The robot's two body shells have walls of 1.5 mm sheet, too thin to hold a thread, and each shell is closed by a flat 1.5 mm lid that lies flush inside its rim. This piece supports the lid along one end wall and takes its M4 × 6 screws. The end wall is straight for 555 mm before the corners curve away. From its middle, the screws are at ±90 and ±267 mm, 13.5 mm in from the wall's inner face. The load is the lid and, on the lower shell, about 15 kg of body that stands on it; the lids are taken off for service again and again. There are two end walls to each of the two shells: 800 pieces a year.

The thread sets the thickness. The screw reaches 4.5 mm below the lid, and a 4 mm strip gives an M4 thread almost six turns, which stands repeated opening.

The strip is as long as the straight wall, 555 mm, so it needs no bending to follow the corners and supports the lid along the whole side. A width of 24 mm leaves 10.5 mm of steel inside the screw line. The two inner corners are cut off by 9 mm.

It is laser cut from DC01 and welded to the wall by its long edge. The four threads are drilled and tapped in a jig after welding, so that heat doesn't shift them away from the lid's holes.

The part in FreeCAD (millimetres):

```python
"""End strip."""

import FreeCAD as App
import Part
from FreeCAD import Vector

SHELL_W = 715
SHELL_R = 80
SKIN = 1.5
SIDE_X = SHELL_W / 2
CORNER_X = SIDE_X - SHELL_R
RIM_INSET = 15
END_SCREWS = (-267, -90, 90, 267)
STRIP_W, STRIP_T = 24, 4  # tapped strips welded inside the shells
UP = Vector(0, 0, 1)


def cut_plate(outline, thickness, holes=()):
    """A plate with through holes, given as (diameter, places)."""
    plate = outline.extrude(UP * thickness)
    drills = [
        Part.makeCylinder(d / 2, thickness + 2, Vector(x, y, -1))
        for d, places in holes
        for x, y in places
    ]
    return plate.cut(drills) if drills else plate


def strip_holes(screws):
    return [(x, RIM_INSET - SKIN) for x in screws]


length = 2 * CORNER_X
screws = END_SCREWS

chamfer = 9
outline = Part.Face(Part.makePolygon([
    Vector(-length / 2, 0, 0),
    Vector(length / 2, 0, 0),
    Vector(length / 2, STRIP_W - chamfer, 0),
    Vector(length / 2 - chamfer, STRIP_W, 0),
    Vector(-length / 2 + chamfer, STRIP_W, 0),
    Vector(-length / 2, STRIP_W - chamfer, 0),
    Vector(-length / 2, 0, 0),
]))

result = cut_plate(outline, STRIP_T, [(4, strip_holes(screws))])
Part.show(result)
```
